The hub turns a camera plate through 70 degrees, 36 down and 34 up from level, and is the last gear of its tilt drive, at 30,000 a year. On the tilt axis, from the plate's left steel cheek (seen from behind) at 0, it runs in a 19.2 mm bush from 0.4 to 3.2 mm, meets a 9-tooth pinion (module 0.6, 20 degrees, shifted +0.5) from 3.3 to 7.6 mm at 17.4 mm distance, 7 degrees behind straight down, and holds a 4 x 12 mm pin whose bush starts at 6.1 mm; the cheek has two 3.4 mm holes 13.5 mm apart across the axis, in a line that is level when the plate is, and stop ribs stand 82.8 degrees to each side of the pinion, from 11.2 mm radius outward. The camera asks 0.64 N m, a hand can put 200 N on the teeth, and the mesh is greased.

With 200 N on teeth of module 0.6 I want steel, and at this number pressing and sintering gives the teeth without cutting.

- The distance asks for 49 teeth on a full wheel. Only 13 are needed, a sector of 95.5 degrees. Its flat ends meet the ribs after 70 degrees of travel, so the stops need no extra feature.
- The journal is 19 mm across, wide enough for two M3 threads 13.5 mm apart and the pin between them. At 6.75 mm from the axis each screw has to hold 0.64 / 0.0135 = 47 N by friction under the camera, and 200 x 0.0147 / 0.0135 = 218 N under the hand. At a friction of 0.15 the hand's load takes 1.45 kN of preload, so the screws must be of class 8.8, which bears 2.2 kN; class 4.8 bears only 1.2 kN and would slip.
- The body is 5.8 mm long, so its back stays 0.3 mm off the pin's bush. The teeth are 3.6 mm wide and stand 1 mm beyond the back; that step is drafted, since the punch forms it.
- The pin's hole is reamed to 3.98 mm for a press fit, and the screw holes are drilled and tapped after sintering.

The model, in CadQuery:

```python
"""Tilt hub. The journal that the near cheek is screwed to, with the sector.
The camera puts 45 N on the teeth, and a hand that slips the motor's clutch 200 N: too much for plastics.
The tilt axis is z, and the cheek's face lies at z = -16.8; with the plate level, +x is forward and +y up."""

from math import acos, cos, degrees, radians, sin, tan
import cadquery as cq

LEAD_IN = 0.3
MODULE, PRESSURE_ANGLE, SHIFT, BACKLASH = 0.6, 20, 0.5, 0.13
WHEEL_TOOTH = (1.1, 1.25)  # addendum and dedendum, in modules
SECTOR_TEETH = 49
SECTOR_COUNT = 13
TILT_DOWN = 36
TILT_UP = 34
DRUM_HALF, DRUM_WALL = 16.4, 1.6
JOURNAL_D = 19
STUB_D = 4
STUB_PRESS = 0.02
SECTOR_BACK, HUB_BACK, PUNCH_FLAT = -10, -11, 0.15
IDLER_BEARING = -97
CASE_T = 1.2
CHEEK_INSIDE = 16.8
CHEEK_SCREW_X = 6.75
CHEEK_SCREW = 3
DRUM_INSIDE = DRUM_HALF - DRUM_WALL
SECTOR_HALF = SECTOR_COUNT * 180 / SECTOR_TEETH
SECTOR_MIDDLE = IDLER_BEARING + (TILT_DOWN - TILT_UP) / 2
CASE_FACE = CASE_T - DRUM_INSIDE


def polar(r, angle):
    return r * cos(radians(angle)), r * sin(radians(angle))


CHEEK_SCREWS = [(side * CHEEK_SCREW_X, 0) for side in (1, -1)]


def turned(profile):
    """A ring or spigot round z from its (radius, z) corners."""
    return cq.Workplane("XZ").polyline(profile).close().revolve(360, (0, 0, 0), (0, 1, 0))


def tooth_radii(teeth, shift):
    """Root and tip."""
    addendum, dedendum = WHEEL_TOOTH
    return MODULE * (teeth / 2 + shift - dedendum), MODULE * (teeth / 2 + shift + addendum)


def half_angle(r, teeth, shift):
    """Half the angle that an involute tooth takes up at radius r."""
    pitch_r, pressure = MODULE * teeth / 2, radians(PRESSURE_ANGLE)
    base_r = pitch_r * cos(pressure)
    thickness = MODULE * (radians(90) + 2 * shift * tan(pressure)) - BACKLASH / 2
    roll = acos(min(base_r / r, 1))
    return degrees(thickness / (2 * pitch_r) + tan(pressure) - pressure - tan(roll) + roll)


def pressed_end(d, face, way):
    """The corners of a sintered journal's end: its chamfer ends in a flat, so that the punch has no feather edge."""
    r, back = d / 2, face + way * LEAD_IN
    return [(0, face), (r - PUNCH_FLAT - LEAD_IN, face), (r - PUNCH_FLAT, back), (r, back)]


def sector():
    """The toothed piece of a ring, which begins and ends in the middle of a gap."""
    root_r, tip_r = tooth_radii(SECTOR_TEETH, -SHIFT)
    flank = [(r, half_angle(r, SECTOR_TEETH, -SHIFT)) for r in (root_r, (root_r + tip_r) / 2, tip_r)]
    gap_r = root_r * cos(radians(180 / SECTOR_TEETH - flank[0][1]))
    start, end = SECTOR_MIDDLE - SECTOR_HALF, SECTOR_MIDDLE + SECTOR_HALF

    outline = cq.Workplane("XY", origin=(0, 0, CASE_FACE))
    outline = outline.moveTo(*polar(JOURNAL_D / 2, start)).lineTo(*polar(gap_r, start))
    for k in range(SECTOR_COUNT):
        middle = start + (k + 0.5) * 360 / SECTOR_TEETH
        rising, falling = ([polar(r, middle + side * half) for r, half in flank] for side in (-1, 1))
        outline = (
            outline.lineTo(*rising[0])
            .threePointArc(rising[1], rising[2])
            .lineTo(*falling[2])
            .threePointArc(falling[1], falling[0])
        )
    return (
        outline.lineTo(*polar(gap_r, end))
        .lineTo(*polar(JOURNAL_D / 2, end))
        .threePointArc(polar(JOURNAL_D / 2, SECTOR_MIDDLE), polar(JOURNAL_D / 2, start))
        .close()
        .extrude(SECTOR_BACK - CASE_FACE)
    )


hub = turned([*pressed_end(JOURNAL_D, -CHEEK_INSIDE, 1), (JOURNAL_D / 2, HUB_BACK), (0, HUB_BACK)])
hub = hub.union(sector())

step = SECTOR_BACK - HUB_BACK  # formed by the punch's face, so drafted
hub = hub.cut(turned([
    (JOURNAL_D / 2, HUB_BACK),
    (JOURNAL_D / 2 + step * tan(radians(10)), SECTOR_BACK),
    (JOURNAL_D / 2 - 1, SECTOR_BACK),
]))

hub = hub.faces("<Z").workplane(origin=(0, 0, 0)).pushPoints(CHEEK_SCREWS).hole(CHEEK_SCREW)
hub = (
    hub.faces("<Z").workplane(origin=(0, 0, 0))
    .cskHole(STUB_D - STUB_PRESS, STUB_D - STUB_PRESS + 2 * LEAD_IN, 90)
)

result = hub
```
